This is the housing for a suspension pivot at the foot of a welded steel column, a box 140 mm wide across the pivot, 70 mm deep and with 6 mm walls. Two bronze bushes press into it, one at each end: 32.08 mm outside, 30 mm long, with flanges 44 mm across and 2.75 mm thick. A 25 mm pin runs through them into two swing arms whose inner faces are 172 mm apart, centred on the column, and the arms need about 0.5 mm of total side play. The pivot swings ±3.5° and takes up to 18 kN when the suspension reaches its stop. It is greased from below, through the column's open foot, in rain and dirt; 200 a year are wanted.

The sleeve is welded through both walls of the column, so it is S355 tube, a weldable steel, faced to length.

Length follows from the arms: 172 less two flanges of 2.75 and 0.5 of play gives 166 mm. It stands 13 mm out of the column on each side, which leaves room for a fillet weld all round.

The outside is 48 mm. That gives an 8 mm wall round the pressed bushes and a full seat for their 44 mm flanges inside the 1 mm end chamfers. Welding pulls the bore out of true, so it is reamed through to 32 mm afterwards, which also lines up the two bushes.

A 6 mm threaded hole at mid-length takes the grease nipple. Grease fills the space between the bushes and feeds both from inside.

The model, in build123d:

```python
"""Pivot sleeve."""

import math
from build123d import *

LEAD = 0.5  # lead-in chamfer
ARM_X = 86
SLEEVE_D = 48
BUSH_D = 32
SLEEVE_HALF = ARM_X - 3
VIA = "via"


def outline(corners, plane=Plane.XY):
    """A face through corners (u, v). A third number chamfers the corner, or rounds it if negative; (VIA, u, v) bends a side into an arc."""
    spots = [Vector(*c[1:3]) if c[0] == VIA else Vector(*c[:2]) for c in corners]
    path = []
    for k, corner in enumerate(corners):
        here = spots[k]
        if corner[0] == VIA or len(corner) == 2:
            path.append((here, corner[0] == VIA))
            continue
        back, on = (spots[k - 1] - here).normalized(), (spots[(k + 1) % len(spots)] - here).normalized()
        half, size = math.acos(back.dot(on)) / 2, abs(corner[2])
        leg = size if corner[2] > 0 else size / math.tan(half)
        crest = [] if corner[2] > 0 else [(here + (back + on).normalized() * (size / math.sin(half) - size), True)]
        path += [(here + back * leg, False), *crest, (here + on * leg, False)]
    edges = []
    for k, (start, bent) in enumerate(path):
        (second, arc), (third, _) = path[(k + 1) % len(path)], path[(k + 2) % len(path)]
        if not bent and (second - start).length > 1e-6:
            edges.append(Edge.make_three_point_arc(start, second, third) if arc else Edge.make_line(start, second))
    return plane * Face(Wire(edges))


def profile(*corners):
    """The half section of a round piece: corners (radius, z)."""
    return outline(corners, Plane.XZ)


def ring_profile(bore, outside, z0, z1, edge=LEAD):
    more = (edge,) if edge else ()
    return profile((bore / 2, z0, *more), (outside / 2, z0, *more), (outside / 2, z1, *more), (bore / 2, z1, *more))


def facing(point, way):
    """A place at point whose z runs along way."""
    return Plane(origin=point, z_dir=way).location


with BuildPart() as sleeve:
    revolve(ring_profile(BUSH_D, SLEEVE_D, -SLEEVE_HALF, SLEEVE_HALF, 1), Axis.Z)
    with Locations(facing((-SLEEVE_D / 2, 0, 0), (-1, 0, 0))):
        Hole(6 / 2, (SLEEVE_D - BUSH_D) / 2 + 1)  # grease nipple, reached through the column's open foot

result = sleeve.part
```
